- Softens the top and front of a salon chair's armrest.
- Datum: lower front edge of the wooden arm core. The core is 52 mm thick, 434 mm long and 314 mm high.
- Separate 8 mm pads cover both sides of the core.
- A 1 mm vinyl cover is stretched over everything from above. Its middle band is sewn to side panels, and a 20 mm seam allowance lies under the band along each edge.
- The rear of the core is bolted to a steel bracket through the cover and must stay hard.
- Forearms rest on it all day, and clients push down with up to 750 N when they get up.
- Two per chair, so 3,000 a year.

Arms touch the top and knees touch the front, so the foam is an L that covers just those two faces. The rear stays bare wood, because foam under the bracket would let its bolts work loose.

It is moulded in polyurethane as one piece. Two strips would leave a joint at the front corner, where the cover pulls hardest and would show it. That corner is rounded by almost 20 mm.

The foam is 52 mm wide, flush with the core, so the side pads lie flat against both. Over the top it is 22 mm thick at the ends and up to 30 mm in the middle, a slight arch that keeps the cover tight. The front is 12 to 15 mm thick.

A strip along each edge is 1 mm lower than the middle and takes the seam allowance, which would otherwise show as a ridge. On the top and the front the strips follow the middle's crown. If they were flat across their width, the step would be 2.9 mm where the vinyl needs 1 mm, and the middle would itself show as a ridge, 12 mm wide and almost 2 mm high.

CAD program (FreeCAD, mm):

```python
"""Arm foam.

The front faces -Y and Z points up. The origin is midway across the arm,
211 mm behind the brief's datum and 2 mm below it.
"""

import math

import FreeCAD as App
import Part
from FreeCAD import Vector

ARM_WIDTH, ARM_DEPTH, ARM_HEIGHT = 70, 450, 340
ARM_RADIUS = 20
ARM_SAG = 5
ARM_CROWN = 2
VINYL = 1
ROLL = 9
LAP = 20
INSET = 2 * VINYL
ARM_CORE_L = 434
ARM_CORE_H = 314
ARM_CORE_Y = ARM_DEPTH / 2 - INSET - ARM_CORE_L / 2


def pad_outline(inset, crown=0):
    """A pad's section, inset from the cover's face, with that share of its crown."""
    front, back = inset - ARM_DEPTH / 2 - crown * ARM_CROWN, ARM_DEPTH / 2 - inset
    top = ARM_HEIGHT - inset + crown * ARM_CROWN
    mid, half = (front + back) / 2, (back - front) / 2

    # The top arc, and the corner arcs tangent to it and to the upright sides
    top_radius = (half**2 + ARM_SAG**2) / (2 * ARM_SAG)
    top_z = top + ARM_SAG - top_radius
    radius = ARM_RADIUS - inset
    dy = half - radius
    dz = math.sqrt((top_radius - radius) ** 2 - dy**2)
    angle = math.atan2(dz, dy)
    corner_z = top_z + dz

    bend_y = dy + radius * math.cos(angle / 2)
    bend_z = corner_z + radius * math.sin(angle / 2)
    end_y = top_radius * math.cos(angle)
    end_z = top_z + top_radius * math.sin(angle)

    front_bottom, back_bottom = Vector(0, front, inset), Vector(0, back, inset)
    front_side, back_side = Vector(0, front, corner_z), Vector(0, back, corner_z)
    front_top, back_top = Vector(0, mid - end_y, end_z), Vector(0, mid + end_y, end_z)
    return Part.Wire([
        Part.LineSegment(front_bottom, back_bottom).toShape(),
        Part.LineSegment(back_bottom, back_side).toShape(),
        Part.Arc(back_side, Vector(0, mid + bend_y, bend_z), back_top).toShape(),
        Part.Arc(back_top, Vector(0, mid, top + ARM_SAG), front_top).toShape(),
        Part.Arc(front_top, Vector(0, mid - bend_y, bend_z), front_side).toShape(),
        Part.LineSegment(front_side, front_bottom).toShape(),
    ])


def pad_middle(inset):
    """The crowned part between the two seams."""
    sections = [
        pad_outline(inset, 1 - k * k).translated(Vector(k * (ARM_WIDTH / 2 - ROLL), 0, 0))
        for k in (-1, 0, 1)
    ]
    return Part.makeLoft(sections, True, False, False, 8)


def pad_filling():
    """The crowned middle, between strips that follow its crown lower down and take the cover's seam allowances."""
    width = ARM_WIDTH - 2 * (ROLL + LAP)
    middle = pad_middle(VINYL).common(
        Part.makeBox(
            width, 2 * ARM_DEPTH, 3 * ARM_HEIGHT,
            Vector(-width / 2, -ARM_DEPTH, -1.5 * ARM_HEIGHT),
        )
    )
    return pad_middle(INSET).fuse(middle)


core = Part.makeBox(
    ARM_WIDTH, ARM_DEPTH, INSET + ARM_CORE_H,
    Vector(-ARM_WIDTH / 2, ARM_CORE_Y - ARM_CORE_L / 2, 0),
)

result = pad_filling().cut(core)
Part.show(result)
```
